This deck holds the rotary union of a wafer turret, and with it the spindle's upper bearing, in line with a lower bearing in the base. From the turret's axis on the base's top face, it rests at height 37 mm on two front posts (x −50 to −19 and 8 to 55, y −96 to −62) and a rear one (x −30 to 55, y 62 to 80); the union has a 60 mm spigot and a 76 mm flange seated at 49.5, and a tube guide and a sensor bracket stand on the deck's front at 50. A turning flag reaches x = −53 at height 37 to 38, the lift's beam sinks to height 52 behind y = 68, and a sensor's plug at x = −10, y = −65 needs room up to 47 and a way out forward, while in a jam the spindle pushes sideways with an estimated 300 N; 60 a year, for clean air.

The union's seat must return to the same place over the lower bearing, so the deck is one 13 mm plate of 6061, milled and anodised. The 60 mm bore and the holes for two 4 mm dowels, which are blind, are cut from below in one set-up. The spot face is then cut from above, with the plate lying on its finished underside.

- **Dowels:** they stand 160 mm apart, which keeps any turning error small. One hole is round; the other is a slot pointing at it, so their distance may vary.
- **Union's seat:** the spot face is 82 mm wide and 0.5 mm deep, and clears the flange by 3 mm all round.
- **Top:** at height 50 it stays 2 mm below the sunken beam. The M5 heads are therefore sunk 5.5 mm.
- **Left edge:** it ends at x = −50, 3 mm from the turning flag.
- **Sensor's plug:** a recess 14 mm wide and 10 mm deep is cut from below and leaves 3 mm of plate. It opens into a notch in the front edge, where the lead comes out.

CAD program (build123d, mm):

```python
"""Deck."""

from collections import namedtuple
from math import atan2, cos, degrees, hypot, radians, sin
from build123d import *

UP, DOWN, RIGHT, LEFT, BACK, FRONT = (0, 0, 1), (0, 0, -1), (1, 0, 0), (-1, 0, 0), (0, 1, 0), (0, -1, 0)
CUT = Mode.SUBTRACT


def polar(radius, angle, *height):
    return (radius * cos(radians(angle)), radius * sin(radians(angle)), *height)


def circle_of(count, radius, first, height):
    return [polar(radius, first + 360 * k / count, height) for k in range(count)]


Screws = namedtuple("Screws", "standard d length way seats sunk washer split", defaults=[0, False, 0])
CAP = "ISO4762"
FLAT = "ISO10642"
PIN = "ISO2338"
PITCH = {2: 0.4, 2.5: 0.45, 3: 0.5, 4: 0.7, 5: 0.8, 6: 1}
CLEARANCE = {2: 2.4, 2.5: 2.9, 3: 3.4, 4: 4.5, 5: 5.5, 6: 6.6}
COUNTERBORE = {2.5: 5, 3: 6.5, 4: 8, 5: 9.5, 6: 11}
LOCATE = 0.01
LEAD_IN = 0.5
STATIONS = (250, 10, 130)
BASE_FRONT = -96
DECK_Z = (37, 50)
DECK_RECESS, DECK_RECESS_Y, DECK_RECESS_WIDE = 47, (-65.5, -85), 14  # for the station sensor's plug
DECK_X = (-50, 55)
DECK_BACK = 80
GATE_X = (-19, 8)
GATE_BACK = -79
LEFT_FRONT, RIGHT_FRONT = [(DECK_X[0], -92), (-46, BASE_FRONT), (GATE_X[0], BASE_FRONT)], [(GATE_X[1], BASE_FRONT), (50, BASE_FRONT), (DECK_X[1], -91)]
DECK_OUTLINE = [*LEFT_FRONT, *[(x, GATE_BACK, 5.5) for x in GATE_X], *RIGHT_FRONT, *[(x, DECK_BACK) for x in DECK_X[::-1]]]
DECK_SCREWS = Screws(CAP, 5, 16, DOWN, [(x, y, DECK_Z[1] - 5.5) for x, y in [(-26, -71), (16, -71), (-15, 71), (40, 71), (47.5, -71)]], 5.5)
TUBE_BAR = ((-40, 32), (-75.5, -66.5), (DECK_Z[1], 59.5))
TUBE_BAR_SCREWS = Screws(CAP, 3, 12, DOWN, [(x, -71, TUBE_BAR[2][1] - 3.2) for x in (-35.5, 27.5)], 3.2)
SHELF_FRONT = -50
FORK_Y = (39, 64.5)
LEVER_PIVOT = (-126, 123)
LEVER_Y = (FORK_Y[0] + 0.1, 47)
BEAM_ANGLE = -50
VANE_RADII = (31, 39)
VANE_THICK = 2
BASE_DOWELS = Screws(PIN, 4, 12, UP, [(x, y, -7) for x, y in [(18, -87), (46, -87), (-24, 71), (49, 71), (-203.5, -15), (-203.5, 40), (19, 118), (-4, 139)]])
DECK_DOWELS = BASE_DOWELS._replace(seats=[(x, y, DECK_Z[0] - 7) for x, y in [(23, -87), (-5, 71)]])
DOWEL_SLOT = 1  # a dowel's slot is so much longer than it is wide
LIFT_FLAG_Y = 126
UNION_SPIGOT = 60
UNION_RECESS, UNION_SEAT = 82, DECK_Z[1] - 0.5  # the deck is spot-faced for its flange
UNION_SCREWS = Screws(CAP, 4, 20, UP, circle_of(3, 34, 90, DECK_Z[0]))
CORE_FACE = 18
BLOCK_HIGH = 15
SPACER_X = (CORE_FACE + BLOCK_HIGH, 39)
CARRIAGE_HALF = 24
FLAG_THICK = 1
FLAG_FINGER = (5.5, 170, 2.5)
FLAG_WAY, FLAG_BEND, FLAG_LEG = Vector(polar(1, -STATIONS[0])), Vector(80, 33), 15  # at the front station the last leg lies along x
FLAG_LINE = [*[(x, CARRIAGE_HALF + FLAG_THICK / 2) for x in (SPACER_X[1], 50)], FLAG_BEND, FLAG_BEND + FLAG_WAY * FLAG_LEG]
FINGER_AT = (FLAG_LINE[-1] - FLAG_WAY * FLAG_FINGER[0] / 2).rotate(Axis.Z, STATIONS[0])
SENSOR_PLATE_Z = (129.5, 131.5)
STATION_PLATE_Y = (-71.5, -68.5)
SENSOR_BLOCK = ((-113, -103), (92, 136), (0, 16))
LEVER_SENSOR_SEAT = Vector(LEVER_PIVOT) + polar(VANE_RADII[1] + 8.5, BEAM_ANGLE)  # its prongs point at the pivot
SENSORS = {"dwell": ((-126.5, SHELF_FRONT, 37.5), BACK, UP), "station": ((-10, STATION_PLATE_Y[1], 14), BACK, UP), "arm": ((FINGER_AT.X, FINGER_AT.Y, SENSOR_PLATE_Z[1]), UP, FRONT),
           "lever": ((LEVER_SENSOR_SEAT.X, LEVER_Y[1] + VANE_THICK / 2, LEVER_SENSOR_SEAT.Y), Vector(LEFT).rotate(Axis.Y, -BEAM_ANGLE), BACK),
           "lift": ((SENSOR_BLOCK[0][1], LIFT_FLAG_Y, 7), RIGHT, FRONT)}
ARM_BRACKET_THICK = 3
ARM_BRACKET_SCREWS = Screws(CAP, 4, 10, DOWN, [(x, -86, DECK_Z[1] + ARM_BRACKET_THICK) for x in (33, 45.5)])


def outline(corners):
    """A polygon; a third number rounds that corner."""
    with BuildSketch() as sketch:
        with BuildLine():
            Polyline([c[:2] for c in corners], close=True)
        make_face()
        for x, y, radius in (c for c in corners if len(c) == 3):
            fillet(sketch.vertices().sort_by_distance((x, y, 0))[0], radius)
    return sketch.sketch


def prism(shape, span, axis="z", mode=Mode.ADD):
    """Extrudes corners or a sketch, drawn in (x, y), (x, z) or (y, z), over a span of the third axis."""
    plane, way = {"z": (Plane.XY, UP), "y": (Plane.XZ, BACK), "x": (Plane.YZ, RIGHT)}[axis]
    sketch = outline(shape) if isinstance(shape, list) else shape
    extrude(Pos(Vector(way) * span[0]) * (plane * sketch), span[1] - span[0], dir=way, mode=mode)


def rounds(starts, way, d, length, mode=Mode.ADD):
    with Locations(*[Plane(start, z_dir=way) for start in starts]):
        Cylinder(d / 2, length, align=(Align.CENTER, Align.CENTER, Align.MIN), mode=mode)


def drill(starts, way, d, depth):
    rounds(starts, way, d, depth, CUT)


def disc(d, zs, at=(0, 0), mode=Mode.ADD):
    rounds([(*at, zs[0])], UP, d, zs[1] - zs[0], mode)


def bore(d, zs, at=(0, 0)):
    disc(d, zs, at, CUT)


def groove(paths, width):
    with BuildSketch() as sketch:
        for a, b in (pair for path in paths for pair in zip(path, path[1:])):
            with Locations(((a[0] + b[0]) / 2, (a[1] + b[1]) / 2)):
                SlotCenterToCenter(hypot(b[0] - a[0], b[1] - a[1]), width, rotation=degrees(atan2(b[1] - a[1], b[0] - a[0])))
    return sketch.sketch


def some(screws, *numbers):
    return screws._replace(seats=[screws.seats[n] for n in numbers])


def clear(*sets):
    """Clearance holes, with their counterbores or countersinks."""
    for s in sets:
        drill(s.seats, s.way, CLEARANCE[s.d], s.length)
        if s.sunk:
            drill(s.seats, -Vector(s.way), COUNTERBORE[s.d], s.sunk)
        if s.standard == FLAT:
            with Locations(*[Plane(seat, z_dir=s.way) for seat in s.seats]):
                Cone(1.12 * s.d, s.d / 2, 0.62 * s.d, align=(Align.CENTER, Align.CENTER, Align.MIN), mode=CUT)


def tap(*sets, through=0):
    """Tapped holes: the thread runs 1.5 pitches past the screw's tip, and the drill 3 more."""
    for s in sets:
        drill(s.seats, s.way, s.d, s.length + 1.5 * PITCH[s.d] + through)
        if not through:
            drill(s.seats, s.way, s.d - PITCH[s.d], s.length + 4.5 * PITCH[s.d])


def ream(*sets):
    """Reamed holes H7, 1 longer than the dowel at each end; the drill goes 1.5 further."""
    for s in sets:
        for d, past in ((s.d, 1), (s.d - 0.2, 2.5)):
            drill([Vector(seat) - Vector(s.way) * past for seat in s.seats], s.way, d, s.length + 2 * past)


def dowel_slot(dowel, toward, past=1):
    """A slot that points at the seat which locates the piece: its dowel keeps the piece from turning, and their distance is free."""
    seat = Vector(dowel.seats[0])
    half = Vector(toward[0] - seat.X, toward[1] - seat.Y).normalized() * DOWEL_SLOT / 2
    prism(groove([[tuple(seat - half), tuple(seat + half)]], dowel.d + LOCATE), (seat.Z - past, seat.Z + dowel.length + past), mode=CUT)


def hole_and_slot(pair):
    """The seats of a piece that is set down on two dowels."""
    ream(some(pair, 0))
    dowel_slot(some(pair, 1), pair.seats[0])


def seat_bore(mouth, way, d, deep, lead_in=LEAD_IN):
    """A bore that fits, with a lead-in at its mouth."""
    drill([mouth], way, d, deep)
    with Locations(Plane(mouth, z_dir=way)):
        Cone(d / 2 + lead_in, d / 2, lead_in, align=(Align.CENTER, Align.CENTER, Align.MIN), mode=CUT)


with BuildPart() as p:
    prism(DECK_OUTLINE, DECK_Z)
    bore(UNION_RECESS, (UNION_SEAT, DECK_Z[1]))
    seat_bore((0, 0, UNION_SEAT), DOWN, UNION_SPIGOT, UNION_SEAT - DECK_Z[0])
    prism(groove([[(SENSORS["station"][0][0], y) for y in DECK_RECESS_Y]], DECK_RECESS_WIDE), (DECK_Z[0], DECK_RECESS), mode=CUT)
    clear(DECK_SCREWS, UNION_SCREWS)
    tap(TUBE_BAR_SCREWS, ARM_BRACKET_SCREWS)
    hole_and_slot(DECK_DOWELS)

result = p.part
```
